- **Purpose:** walking surface and upper skin of a bonded floor panel. It also shuts the panel and drains static into the tray.
- **Datum:** panel centre; depths run down from the top face of the core, to which this part is bonded by a 0.09 mm film of glue.
- **Core:** 597.9 mm square, with four 90 degree countersinks on a 540 mm square, each 13.2 mm wide with a 7 mm bore.
- **Tray walls:** outer faces 598.9 mm apart at their top, 0.5 mm down, and closer together below, at 3 degrees. A rib starts 9.2 mm down.
- **Screws:** M6 countersunk, with 11 mm heads 3.3 mm high, of which 0.8 mm is a straight rim. They must end below the floor.
- **Neighbours:** identical panels at 600 mm pitch; joints up to 0.5 mm.
- **Loads:** 13.3 kN of compression, carried by the 300 mm of width next to one edge; 108 N of lift from a suction lifter.
- **Surroundings:** dry rooms, under carpet tiles.
- **Yearly need:** 500,000.

A suction lifter and carpet tiles both want a flat, smooth top, so this is one plain sheet of galvanised DX51D. At 0.46 mm it carries 13,300 / (300 x 0.46) = 96 MPa on average. Its 599.8 mm width leaves a 0.2 mm joint.

The tray walls are widest at the top, so a skirt that follows them locks like a dovetail. Each skirt folds to 93 degrees and hooks 0.42 mm under the wall's top. It runs 8 mm below its bend and stops 0.8 mm above the rib. Bare zinc on zinc drains the static.

Such skirts can't slide over the walls. A progressive die therefore leaves them open, and a press closes them after bonding. The same stroke dishes four 90 degree seats into the countersinks, 13 mm wide and narrowing to a 7 mm bore. An 11 mm head meets the cone 1.0 mm down, so its 0.8 mm rim ends 0.2 mm below the floor.

CAD program (CadQuery, mm):

```python
"""Lid. After bonding: the skirts are closed past square onto the walls, and the seats dished into the core."""

import math
import cadquery as cq

MODULE = 600
JOINT = 0.2  # between the top edges of two neighbours
PANEL = MODULE - JOINT
LEAN = 3  # the sides fall away under the top edge: they clear the neighbours, and the skirts close on them as a dovetail
SHEET = 0.46
BEND_R = 0.5  # inside radius of walls and skirts
BEND_OUT = BEND_R + SHEET
HOLE_EDGE = 30
HOLE_PITCH = MODULE - 2 * HOLE_EDGE
BORE = 7  # through lid and core, and on through the tray
SEAT_D = 13  # a 90 degree cone down to the bore: the head lies 0.2 under the floor
SEAT_BACK = SHEET * math.sqrt(2)  # from that cone straight down to the back of the sheet
LID_FLAT = PANEL - 2 * BEND_OUT
SKIRT = 8  # below its bend
SKIRT_SLANT = 30


def screw_places():
    return cq.Workplane("XY").rarray(HOLE_PITCH, HOLE_PITCH, 2, 2)


def sides(flat):
    """The four edges of a square face, each with its y pointing outward."""
    return [
        cq.Location((0, 0, 0), (0, 0, 1), angle) * cq.Location((0, flat / 2, 0))
        for angle in (0, 90, 180, 270)
    ]


def flange_plane(fold):
    """The outer face of a flange that is folded up from y = 0, starting where its bend ends."""
    return cq.Plane(
        cq.Location((0, 0, BEND_OUT))
        * cq.Location((0, 0, 0), (1, 0, 0), fold)
        * cq.Location((0, 0, -BEND_OUT))
    )


def make_open_lid(fold):
    """The lid upside down, before its seats and bores: top face on z = 0, skirts up at the given fold.

    The top face of the core, from which the brief counts depths, is at z = 0.55.
    """
    bend = (
        cq.Workplane("XZ")
        .moveTo(0, SHEET / 2)
        .rect(LID_FLAT, SHEET)
        .revolve(fold, (0, BEND_OUT), (1, BEND_OUT))
    )
    half = LID_FLAT / 2
    half_end = half - SKIRT * math.tan(math.radians(SKIRT_SLANT))
    flange = (
        cq.Workplane(flange_plane(fold))
        .polyline([(-half, 0), (half, 0), (half_end, SKIRT), (-half_end, SKIRT)])
        .close()
        .extrude(SHEET)
    )
    skirt = bend.union(flange)

    lid = cq.Workplane("XY").box(LID_FLAT, LID_FLAT, SHEET, centered=(True, True, False))
    for side in sides(LID_FLAT):
        lid = lid.union(cq.Workplane(obj=skirt.val().moved(side)))
    return lid


def seat_cones(radius):
    cone = cq.Solid.makeCone(radius, 0, radius)
    return screw_places().eachpoint(lambda loc: cone.moved(loc))


result = (
    make_open_lid(90 + LEAN)
    .union(seat_cones(SEAT_D / 2 + SEAT_BACK))
    .cut(seat_cones(SEAT_D / 2))
    .cut(screw_places().circle(BORE / 2).extrude(SEAT_D))
)
```
